- 600 a year, two in each robot.
- The part holds one end of the hinge on which a sprung wheel carrier rocks, 4° down and 5° up.
- Datum: the flat top of a 6 mm steel base plate, and the carrier's side face.
- Hinge pin: 12 mm, hardened, level, its axis 22 mm above the plate. It stands 20 mm out of the carrier's side face.
- The pin turns in a bought flanged bronze bush: 18 mm outside, made to s7 for pressing in, 20 mm long in all, with a flange 24 mm across and 3 mm thick. The flange runs 0.2 mm from the carrier.
- The plate can be reached from below for fixing.
- A tyre's front comes to 62 mm behind the pin's axis.
- Load: about 110 N fore and aft. A sideways push on the robot adds up to 140 N up or down, and 50 N along the pin.
- The two hinge ends must line up without fitting work.

Loads are small: √(110² + 140²) = 178 N on 12 × 20 mm of bush is 0.7 MPa, and the bush's flange takes the 50 N along the pin. Position matters more than strength, so I use a plain block, 20 × 60 × 40 mm, sawn from aluminium flat bar. It is drilled, tapped and reamed in one jig.

The bore is reamed to 18 H7, 22 mm above the foot, with 0.5 mm chamfers so that the bush starts straight. Pressing closes the bush's own bore, so a mandrel then sizes it to 12 E7, in which the pin turns freely. The 20 mm width holds all 17 mm of the bush behind its flange.

Two blind M8 threads enter from below, 20 mm to either side of the bore. They are 17 mm deep, and at least 7.6 mm of metal stays between their drilled ends and the bore. As the screws come up through clearance holes, the lug can find its own line on the pin before they are tightened. That needs no dowels and no fitting.

The model, in FreeCAD:

```python
"""Pivot lug. It finds its line on the carrier's pin before its screws are tightened.

z = 0 is its foot, on the base plate's top; x = 0 is the middle of its width, 13.2 from the carrier's side face.
PLATE_Z, FLOOR and PIVOT_Z are heights over the ground.
"""

import FreeCAD as App
import Part
from FreeCAD import Vector

XY = App.Placement()
YZ = App.Placement(Vector(0, 0, 0), App.Rotation(Vector(1, 1, 1), 120))  # x along y, normal +x
LEAD_IN = 0.5
PLATE_Z = 34
PLATE_T = 6
FLOOR = PLATE_Z + PLATE_T
PIVOT_Z = 62
BUSH_TIGHT = 18
LUG, LUG_HOLES, BLIND_TAP = (20, 60, 40), [(0, 20), (0, -20)], 17  # the pivot's bearing on the base plate


def drill(part, d, places, on=XY, depth=None):
    """Holes in the part: through, or depth to each side of the plane."""
    reach = depth or part.BoundBox.DiagonalLength
    for x, y in places:
        hole = Part.makeCylinder(d / 2, 2 * reach, Vector(x, y, -reach))
        part = part.cut(hole.transformed(on.toMatrix()))
    return part


def lead_in(part, d):
    """Chamfers both mouths of a bore."""
    mouths = [e for e in part.Edges
              if isinstance(e.Curve, Part.Circle) and e.isClosed() and abs(2 * e.Curve.Radius - d) < 0.01]
    return part.makeChamfer(LEAD_IN, mouths)


def blind_threads(part, places, on=XY, depth=BLIND_TAP):
    """M8, in the part."""
    part = drill(part, 8, places, on, depth)
    return drill(part, 6.8, places, on, depth + 5)


lug = Part.makeBox(*LUG, Vector(-LUG[0] / 2, -LUG[1] / 2, 0))
lug = drill(lug, BUSH_TIGHT, [(0, PIVOT_Z - FLOOR)], YZ)
lug = lead_in(lug, BUSH_TIGHT)
lug = blind_threads(lug, LUG_HOLES)

result = lug
Part.show(result)
```
